The toy drone's camera needs a glossy, dark, see-through nose round its lens, to finish the front and take the knocks. 100,000 a year.

Measure along the camera's axis from the surround's back face, forward positive. The camera's barrel is 6 mm across and ends at 6.15, with a 1.6 mm chamfer on its nose; the picture must reach it through open air. The body's two shells part on a plane through this axis. Together they form an 8.8 mm bore, and at its back a slot from 0 to 1.1 that is 11.8 mm wide along the parting plane and 4.2 high. The piece is laid into one shell before the other closes over it, and there's no glue. It may stand out as far as 9 mm.

The shells close round this piece, so they can trap it. Two ears at the back, each 4 mm wide and 1 mm thick, reach 5.75 mm from the axis into the slot. They stop it from being pushed in or pulled out, and from turning.

The body is a domed tube, 8.7 mm across for the 8.8 mm bore, with a wall of about 1.05 mm. That leaves 0.2 to 0.3 mm round the barrel. The dome ends at 7.55 mm, and its inner face passes 0.4 mm in front of the barrel, so a light knock lands on the surround first.

The hole in the tip flares from 2.8 mm inside to 3.4 outside. Cavity and core meet at its throat, so the hole needs no drilling.

Clear polycarbonate, tinted dark grey, is tough enough for a nose. It is injection moulded in a polished cavity and gated into an ear, where the scar is hidden.

The part in CadQuery (millimetres):

```python
"""Lens surround."""

import cadquery as cq

RIB = 0.95
DRAFT = 1.0
LENS_D = 8.7
LENS_TIP = 26.7
LENS_HOLE = 3.4
CAMERA_Y = -18.2


def make_lens_surround():
    """Along z from its back face; two ears lie in the shells' slots, and the camera looks through the flared hole in its tip."""
    r, tip, hole = LENS_D / 2, LENS_TIP + CAMERA_Y - RIB, LENS_HOLE / 2
    dome = (
        cq.Workplane("XZ")
        .moveTo(r - 0.08, tip - 2.2)
        .lineTo(r, 0)
        .lineTo(r - 1.05, 0)
        .lineTo(r - 1.13, tip - 2.55)
        .radiusArc((hole - 0.3, tip - 1), -3.9)
        .lineTo(hole, tip)
        .radiusArc((r - 0.08, tip - 2.2), 5)
        .close()
        .revolve(360, (0, 0, 0), (0, 1, 0))
    )
    ear = (
        cq.Workplane("XY")
        .polyline([(r - 0.7, -2), (5.75, -2), (5.75, 2), (r - 0.7, 2)])
        .close()
        .extrude(1, taper=DRAFT)
    )
    return dome.union(ear).union(ear.rotate((0, 0, 0), (0, 0, 1), 180))


result = make_lens_surround()
```
